Please design the lid over the parachute bay of our survey aircraft, 60 a year. Datum: the pod's middle plane, y aft from the wing's leading edge, z up from the floor.

It continues the pod's back, whose crown is at z 386 at y -555, 417 from y -440 to -350, and 384 at y -180. The pod's rim runs through (y, z) -573, 350; -380, 345; -295, 350; -192, 372. The opening inside it is up to 148 mm wide, from y -585 to -200. Round posts 19 mm across stand in the rim at x ±47, y -530 and x ±72, y -268.

Below lies a canister 106 mm across at y -362, with its top at z 390. It pushes the lid off with 250 N, straight up, and nothing may catch. The lid then pulls out the canopy by a 1.5 mm cord. In flight, suction lifts it with 30 N. Two 3 mm bridle cords leave at the rear, on the middle. Ground crew open it by hand, outdoors, at -10 to 45 °C.

The lid must hold against 30 N yet let go at 250 N, so a latch is the wrong thing: it could jam. I use four pairs of 10 x 3 mm magnets, about 19 N a pair, 75 N in all. One of each pair is glued into the lid and its mate into the post, unlike poles facing, and they meet 2.5 mm below the rim. Each of the lid's four sits in a 60° cone that centres the lid in the post's matching seat and widens upward, so nothing hooks on the way out.

It is a double-curved shell with cones and an eye on its inside, which suits sintered PA12. The skin is 1.5 mm. Round the opening a 2.2 mm flange stiffens the edge, 0.6 mm above the rim. At about 410 mm it is long for a powder bed, so it is drawn turned by 45° to stand across the diagonal.

A 3 mm web with a 4 mm hole takes the canopy's cord. The rear edge has a 14 mm slot, open below, so the lid lifts clear of the bridle. Two shallow notches at the front let a fingernail in.

CAD program (FreeCAD, mm):

```python
"""Hatch."""

import math

import FreeCAD as App
import Part
from FreeCAD import Vector

FAR = 600  # beyond any piece
BOND = 0.15  # glue line
NOSE_Y, POD_END, BELLY_Z, POD_WALL = -665, 470, 199, 1.5
COWL_JOINT = 343
POD_ROWS = [  # y, half width, belly, widest line, top, fullness above and below, lean of the flanks, dome
    (NOSE_Y, 0, 296, 296, 296, 2, 2, 0, 0),
    (-630, 42, 260, 294, 338, 2, 2.3, 0, 0),
    (-582, 65, 241, 291, 364, 2, 2.5, 0, 0),
    (-555, 72, 234, 289, 373, 2, 2.6, 0, 13),
    (-520, 79, 227, 287, 381, 2.1, 2.6, 0, 21),
    (-440, 90, 216, 281, 391, 2.2, 2.6, 0, 26),
    (-350, 99, 206, 276, 393, 2.3, 2.6, 0, 24),
    (-260, 104, 201, 273, 390, 2.5, 2.6, 0, 13),
    (-180, 105, BELLY_Z, 272, 384, 2.9, 2.6, 2, 0),
    (-90, 105, BELLY_Z, 272, 376, 4.5, 2.6, 8, 0),
    (0, 105, BELLY_Z, 272, 367, 10, 2.6, 16, 0),
    (60, 105, BELLY_Z, 272, 364, 10, 2.6, 16, 0),
    (200, 100, BELLY_Z, 276, 360, 10, 2.8, 10, 0),
    (275, 96, BELLY_Z, 280, 359, 10, 3, 7, 0),
    (310, 95, BELLY_Z, 282, 360, 10, 3, 6, 0),
    (COWL_JOINT, 94, BELLY_Z, 284, 365, 10, 3, 5, 0),
    (410, 91, 212, 290, 365, 10, 3, 6, 0),
    (POD_END, 86, 235, 295, 360, 10, 3, 7, 0),
]
DOME_SHARE = 0.72  # of the pod's width
HATCH_RIM = [(-630, 353), (-573, 350), (-493, 346), (-380, 345), (-295, 350), (-236, 359), (-192, 372)]  # y, z
HATCH_GAP, HATCH_FLANGE, HATCH_TURN = 0.6, 2.2, 45  # it is printed across the bed's diagonal
HATCH_MOUTH = [(11, -585), (39, -555), (57, -494), (71, -380), (74, -300), (69, -235), (56, -200)]  # x, y
HATCH_NOTCH, LANYARD_AT = (42, -566), (-290, 401)  # a finger nail lifts the hatch; the lanyard's eye, y and z
MAGNETS, MAGNET_D, MAGNET_H, MAGNET_SINK, MAGNET_POST = [(47, -530), (72, -268)], 10, 3, 2.5, 19
CHANNEL_W = 14
WING_Z = 352


def cos(angle):
    return math.cos(math.radians(angle))


def sin(angle):
    return math.sin(math.radians(angle))


def both(shapes):
    """Each shape and its twin across the middle."""
    return shapes + [shape.mirror(Vector(0, 0, 0), Vector(1, 0, 0)) for shape in shapes]


def about(middle, width):
    return middle - width / 2, middle + width / 2


def block(x, y, z):
    """A box between two values on each axis."""
    return Part.makeBox(x[1] - x[0], y[1] - y[0], z[1] - z[0], Vector(x[0], y[0], z[0]))


def boss(d, start, way, length):
    """A round boss, or a hole's tool."""
    return Part.makeCylinder(d / 2, length, Vector(*start), Vector(*way))


def spline(points, **options):
    curve = Part.BSplineCurve()
    curve.interpolate(Points=points, **options)
    return curve.toShape()


def smooth(xs, ys, x):
    """The value at x on a curve that passes through (xs, ys) and never overshoots them."""
    h = [b - a for a, b in zip(xs, xs[1:])]
    rate = [(b - a) / d for a, b, d in zip(ys, ys[1:], h)]
    inner = [3 * (g + d) / ((g + 2 * d) / p + (2 * g + d) / q) if p * q > 0 else 0 for p, q, g, d in zip(rate, rate[1:], h, h[1:])]
    slope = [rate[0], *inner, rate[-1]]
    k = min(max(sum(v <= x for v in xs) - 1, 0), len(h) - 1)
    t = (x - xs[k]) / h[k]
    return (1 + 2 * t) * (1 - t) ** 2 * ys[k] + t * (1 - t) ** 2 * h[k] * slope[k] + t * t * (3 - 2 * t) * ys[k + 1] + t * t * (t - 1) * h[k] * slope[k + 1]


def steps(a, b, step):
    count = max(round((b - a) / step), 3)
    return [a + (b - a) * k / count for k in range(count + 1)]


def pod_points(y):
    """The upper and the lower quarter of the pod's section, as (x, z) from the widest line to the middle."""
    along = [math.sqrt(row[0] - NOSE_Y) for row in POD_ROWS]
    half, belly, mid, top, above, below, lean, dome = (smooth(along, [row[i] for row in POD_ROWS], math.sqrt(y - NOSE_Y)) for i in range(1, 9))
    quarters = []
    for high, power, lean, dome, count in ((top - mid, above, lean, dome, 14), (belly - mid, below, 0, 0, 6)):
        fine = []
        for angle in steps(0, 90, 0.45):
            r = (cos(angle) ** power + sin(angle) ** power) ** (-1 / power)
            x = (half - lean * (r * sin(angle)) ** 2) * r * cos(angle)
            fine.append(Vector(x, mid + high * r * sin(angle) + dome * max(1 - (x / (DOME_SHARE * half)) ** 3, 0) ** 1.3, 0))
        run = [0]
        for a, b in zip(fine, fine[1:]):
            run.append(run[-1] + (b - a).Length)
        quarter = []
        for s in steps(0, run[-1], run[-1] / count):
            i = min(sum(v <= s for v in run), len(run) - 1) - 1
            quarter.append(fine[i] + (fine[i + 1] - fine[i]) * ((s - run[i]) / (run[i + 1] - run[i])))
        quarters.append(quarter)
    return quarters


def pod_section(y, depth=0):
    """The pod's outline at y, so far under the skin."""
    edges = []
    for here, before, after, way in zip(pod_points(y), pod_points(y - 0.1), pod_points(y + 0.1), (1, -1)):
        normals = [Vector(1, 0, 0), *(Vector(b.y - a.y, a.x - b.x, 0).normalize() * way for a, b in zip(here, here[2:])), Vector(0, way, 0)]
        inside = [p - n * (depth * math.hypot(1, (b - a).dot(n) / 0.2)) for p, n, a, b in zip(here, normals, before, after)]
        points = [Vector(p.x, y, p.y) for p in inside] + [Vector(-p.x, y, p.y) for p in inside[-2::-1]]
        up = Vector(0, 0, way * (points[1] - points[0]).Length)
        edges.append(spline(points, Parameters=[float(k) for k in range(len(points))], InitialTangent=up, FinalTangent=up * -1))
    return Part.Wire(edges)


def pod_body(y0, y1, depth=0):
    """The pod between two stations, so far under the skin; the sections lie closer at both ends and where the nose turns."""
    a, b = (math.sqrt((y - NOSE_Y) * (y - NOSE_Y + 150)) for y in (y0, y1))
    runs = [a + (b - a) * (t - 0.2 * sin(360 * t) / math.pi) for t in steps(0, 1, 9 / (b - a))]
    return Part.makeLoft([pod_section(NOSE_Y - 75 + math.hypot(75, s), depth) for s in runs], True, False, False, 8)


def rim_z(y):
    return smooth(*zip(*HATCH_RIM), y)


def over_rim(lift):
    """All that lies over the hatch's rim and ahead of its rear edge."""
    front, rear = HATCH_RIM[0][0], HATCH_RIM[-1][0] - lift
    rim = [Vector(0, y, rim_z(y) + lift) for y in steps(front, rear, 40)]
    rest = Part.makePolygon([rim[-1], Vector(0, rear, FAR), Vector(0, front, FAR), rim[0]])
    face = Part.Face(Part.Wire([spline(rim), *rest.Edges]))
    return face.extrude(Vector(FAR / 4, 0, 0)).fuse(face.extrude(Vector(-FAR / 4, 0, 0))).removeSplitter()


def hatch_mouth():
    left = [Vector(x, y, 0) for x, y in HATCH_MOUTH]
    right = [Vector(-x, y, 0) for x, y in HATCH_MOUTH]
    outline = Part.Wire([
        spline(left),
        Part.makeLine(left[-1], right[-1]),
        spline(right),
        Part.makeLine(right[0], left[0]),
    ])
    posts = [boss(MAGNET_POST - 1, (x, y, 0), (0, 0, 1), FAR) for x, y in MAGNETS]
    return Part.Face(outline).extrude(Vector(0, 0, FAR)).cut(both(posts))


def magnet_faces(magnets):
    """Where each pair of magnets meets, on one side."""
    return [(x, y, rim_z(y) - MAGNET_SINK) for x, y in magnets]


def magnet_cones(magnets, high):
    """Cones of 60 degrees centre the hatch and hook nowhere, so that the parachute throws it straight off; a magnet lies in each"""
    r = MAGNET_D / 2 + 1.2
    return both([Part.makeCone(r, r + high * sin(30) / cos(30), high, Vector(*face)) for face in magnet_faces(magnets)])


def magnet_pockets(magnets):
    return both([boss(MAGNET_D + 2 * BOND, face, (0, 0, 1), MAGNET_H) for face in magnet_faces(magnets)])


def back_z(y):
    """The height of the pod's back, along the middle."""
    return pod_points(y)[0][-1].y


def make_hatch():
    """Four pairs of magnets hold it with 75 N against 30 N of suction; the parachute's spring pushes with 250 N.

    Drawn as it lies on the powder bed: moved 400 aft and 352 down from the brief's datum, then turned by 45 degrees about z.
    """
    front, rear = HATCH_RIM[0][0] + 10, HATCH_RIM[-1][0]

    eye = block(about(0, 3), about(LANYARD_AT[0], 12), (LANYARD_AT[1] - 6, FAR))  # tied to the canopy's crown, the hatch draws it out
    eye = eye.cut(boss(4, (-2, *LANYARD_AT), (1, 0, 0), 4))
    hollow = over_rim(HATCH_GAP + HATCH_FLANGE).fuse(hatch_mouth()).cut(eye)
    room = pod_body(front + 15, rear + 4, POD_WALL).common(hollow)

    hatch = pod_body(front, rear + 6).cut(room).common(over_rim(HATCH_GAP))
    hatch = hatch.fuse(magnet_cones(MAGNETS, 5)).cut(magnet_pockets(MAGNETS))
    channel = block(about(0, CHANNEL_W), (HATCH_MOUTH[-1][1] - 1, rear), (0, back_z(rear) - POD_WALL - 0.1))  # open below, for the bridle
    x, y = HATCH_NOTCH
    notch = block((x, 2 * x), about(y, 10), (0, rim_z(y) + 1.8))
    hatch = hatch.cut([channel, *both([notch])]).removeSplitter()

    turn = App.Placement(Vector(0, 0, 0), App.Rotation(Vector(0, 0, 1), HATCH_TURN))
    move = App.Placement(Vector(0, 400, -WING_Z), App.Rotation())
    return hatch.transformed((turn * move).toMatrix())


result = make_hatch()
Part.show(result)
```
